A camera's mounting plate floats on soft dampers above a second plate. Should the dampers tear, ten of these must keep the two together. Depths run down from the upper plate's underside.
- Upper plate: 4 mm thick, with a countersunk M4 hole from above.
- Lower plate: from 6 to 10 mm down, with an 11 mm hole. A rubber top-hat bush lines it: 9 mm bore, and a flange 15 mm across reaching down to 11.5.
- In normal running nothing may touch: 1 mm of free movement sideways and upward, then a soft landing.
- Load: 470 N, pulling the plates apart; assume that one stud takes it all.
- Fitted from below with hand tools. 1,500 a year.

The free movement fixes most of it. A 9 mm bush less 1 mm a side leaves a 7 mm shank, and the head starts at 11.5 + 1 = 12.5 mm down.

The head has to hold even if the rubber is gone. At 14 mm across flats it can't pass the plate's 11 mm hole, and it meets nearly the whole 15 mm flange when it lands. I turn the stud from 14 mm hexagon bar, so the head is the bar itself and gives a spanner its grip while the M4 screw is tightened from above. It is 2.5 mm thick.

The shank is pulled tight against the upper plate, so it stands square and keeps its air gap. Its M4 thread is 8 mm deep. Round that thread, 26 mm² of metal remain: 470 / 26 = 18 MPa with one stud carrying everything. Steel would be wasted there, and 7075-T6 keeps ten of them light.

The model, in CadQuery:

```python
"""Limit stud. Screwed tight under the upper plate, on z = 0; it passes free through the lower plate, and its head holds the camera down if the dampers tear."""

import math
import cadquery as cq

DAMPER_GAP = 6
PITCH = {3: 0.5, 4: 0.7, 5: 0.8, 6: 1}
LIMIT_GAP = 1
LIMIT_BUSH = (9, 11, 5.5)
LIMIT_HEAD = (14, 2.5)
LIMIT_L = DAMPER_GAP + LIMIT_BUSH[2] + LIMIT_GAP


def turned(points):
    """A round piece about z, from the corners (radius, z) of its half section."""
    return cq.Workplane("XZ").polyline(points).close().revolve(360, (0, 0), (0, 1))


def tapped(d, depth):
    """A blind thread down from z = 0; the core hole goes two pitches deeper."""
    core, end = (d - PITCH[d]) / 2, depth + 2 * PITCH[d]
    return turned([(0, 0), (d / 2, 0), (d / 2, -depth), (core, -depth), (core, -end), (0, -end - 0.6 * core)])


(across, height), shank = LIMIT_HEAD, LIMIT_BUSH[0] / 2 - LIMIT_GAP
corner = across / math.sqrt(3)
rim, chamfer = corner + 0.3, 0.8

envelope = turned([
    (0, 0),
    (shank, 0),
    (shank, -LIMIT_L),
    (rim - chamfer, -LIMIT_L),
    (rim, -LIMIT_L - chamfer),
    (rim, -LIMIT_L - height + chamfer),
    (rim - chamfer, -LIMIT_L - height),
    (0, -LIMIT_L - height),
])
stud = (
    cq.Workplane("XY")
    .polygon(6, 2 * corner)
    .extrude(-LIMIT_L - height)
    .intersect(envelope)
    .cut(tapped(4, 8))
)

result = stud
```
